A parts washer's open steel tank needs its right end wall, which also carries a 3 kg pump unit inside the tank. The wall closes a folded shell, 521.6 mm wide inside and 267 mm high, with a 1.2 mm floor, bends of 1.2 mm inside radius and rims turned out 13 mm with 6.5 mm lips; a lid rests on the rims, its skirt 14.8 mm outside this wall. Measured from the tank's centre line and underside, six M4 studs of the pump unit centre on 135 mm to the rear and 215 mm up, three at 70 mm pitch in two rows 68 mm apart; between the rows a wired box of 138 x 48 mm must pass outward, its middle 8 mm forward of the studs' centre, with a cord gland reaching 72 mm rearward of that centre. Water-based cleaner stands up to 160 mm, and 3,000 walls are needed a year.

The wall must be tight up to 160 mm and open above it. I laser-cut it from 1.2 mm DC01, the shell's thickness, so that the two seam-weld evenly, and powder-coat it after welding.

- The web is 521.6 mm wide and stands on the floor inside the shell. Its lower corners have a 1.2 mm radius to fit the shell's bends.
- The top turns out 13 mm and down 6.5 mm, like the long walls' rims. It runs the full 550 mm over them, so it covers the corners.
- The window is 158 x 52 mm. It leaves 2 mm above, below and in front of the box, and about 7 mm behind the gland.
- The sill lies at 189 mm. The lower stud holes, 4.5 mm wide, start at 179 mm, so even they are 18 mm clear of the liquid.
- The metal around the studs stays bare, because they carry the earth connection.

The model, in FreeCAD:

```python
"""Window end. The closed switch box passes through the window, and the pump housing's back shuts it."""

import FreeCAD as App
import Part
from FreeCAD import Vector

THIN = 1.2
RELIEF = 2.5 * THIN
M4_CLEAR = 4.5
TANK_H = 267
FLOOR_Z = 611
TANK_W = 524
RIM = 13
RIM_LIP = 6.5
INSIDE_Y = TANK_W / 2 - THIN
HOUSING_Y = 135
HOUSING_Z = FLOOR_Z + 138
WINDOW_W, WINDOW_H, WINDOW_V, WINDOW_BAND = 158, 52, 77, 16
HANGERS = [(y, z) for y in (-70, 0, 70) for z in (-(WINDOW_H + WINDOW_BAND) / 2, (WINDOW_H + WINDOW_BAND) / 2)]


def strip(points, t=THIN):
    """Section of a sheet with square bends, from the corners of its centre line."""
    points = [Vector(x, 0, z) for x, z in points]
    edges, ends = [], []
    # The bends all turn the same way: one side of the sheet has the inner radius, the other the outer
    for radius in (t, 2 * t):
        shift = radius - 1.5 * t
        start = points[0] - (points[2] - points[1]).normalize() * shift
        ends.append(start)
        for before, corner, after in zip(points, points[1:], points[2:]):
            along = (corner - before).normalize()
            onward = (after - corner).normalize()
            centre = corner + (onward - along) * (1.5 * t)
            bend = centre - onward * radius
            middle = centre + (along - onward).normalize() * radius
            edges.append(Part.LineSegment(start, bend).toShape())
            start = centre + along * radius
            edges.append(Part.Arc(bend, middle, start).toShape())
        end = points[-1] + along * shift
        edges.append(Part.LineSegment(start, end).toShape())
        ends.append(end)
    edges.append(Part.LineSegment(ends[0], ends[2]).toShape())
    edges.append(Part.LineSegment(ends[1], ends[3]).toShape())
    return Part.Face(Part.Wire(Part.sortEdges(edges)[0]))


def extrude_both(face, amount):
    """Extrude a section in the XZ plane by the amount each way along y."""
    return face.translated(Vector(0, -amount, 0)).extrude(Vector(0, 2 * amount, 0))


def make_tank_end():
    """Set into the shell and seam-welded; its outer face is x = 0, its rim turns to +x and covers the corners."""
    top = TANK_H - THIN / 2
    rim = [(RIM - THIN / 2, top), (RIM - THIN / 2, TANK_H - RIM_LIP)]
    end = extrude_both(strip([(-THIN / 2, THIN), (-THIN / 2, top), *rim]), INSIDE_Y)
    corners = [
        e for e in end.Edges
        if e.CenterOfMass.z < THIN + 0.01 and abs(e.CenterOfMass.y) > INSIDE_Y - 0.01
    ]
    end = end.makeFillet(THIN, corners)
    cover = extrude_both(strip([(RELIEF - THIN, top), *rim]), TANK_W / 2 + RIM)
    return end.fuse(cover).removeSplitter()


window_z = HOUSING_Z + WINDOW_V - FLOOR_Z
window = Part.makeBox(
    THIN, WINDOW_W, WINDOW_H,
    Vector(-THIN, HOUSING_Y - WINDOW_W / 2, window_z - WINDOW_H / 2),
)
window = window.makeFillet(3, [e for e in window.Edges if abs(e.Length - THIN) < 0.01])
holes = [
    Part.makeCylinder(M4_CLEAR / 2, THIN, Vector(-THIN, HOUSING_Y + y, window_z + z), Vector(1, 0, 0))
    for y, z in HANGERS
]

result = make_tank_end().cut([window, *holes])
Part.show(result)
```
